At the foot of a welding table's upright, two steel legs, 8 mm thick and 196 mm apart inside, stand 39 mm out from the upright's outer face, and their free edges tend to pull together as the welds cool. This part lies on the flat foot below, against the upright's face, and keeps them apart; it may not stand out beyond the legs. It carries no working load. There are two uprights to a stand and 300 stands a year, so 600 are needed, painted over with the frame.

A plain strut is enough. It is sawn from 35 × 8 mm flat bar in S235, the same kind of steel as its neighbours, so it can be tacked and welded with them.

The length is 196 mm, equal to the space between the legs. Sawn bar varies, so a long one is dressed, or the legs are sprung over it, before tacking; a loose fit would let them pull in.

The bar lies flat, with its 35 mm side reaching out from the upright. It backs the legs over most of their 39 mm and stays 4 mm inside their edges. At 8 mm it is as thick as the legs. It has no holes and no shaped ends.

The model, in build123d:

```python
"""Sill."""

from build123d import *

UP = (Align.CENTER, Align.CENTER, Align.MIN)
UPRIGHT_R = 106
RIM_T = 8
PLATE_R = UPRIGHT_R - RIM_T
SILL = (2 * PLATE_R, 35, RIM_T)


def bar(length, w, h):
    with BuildPart() as part:
        Box(length, w, h, align=UP)
    return part.part


result = bar(*SILL)
```
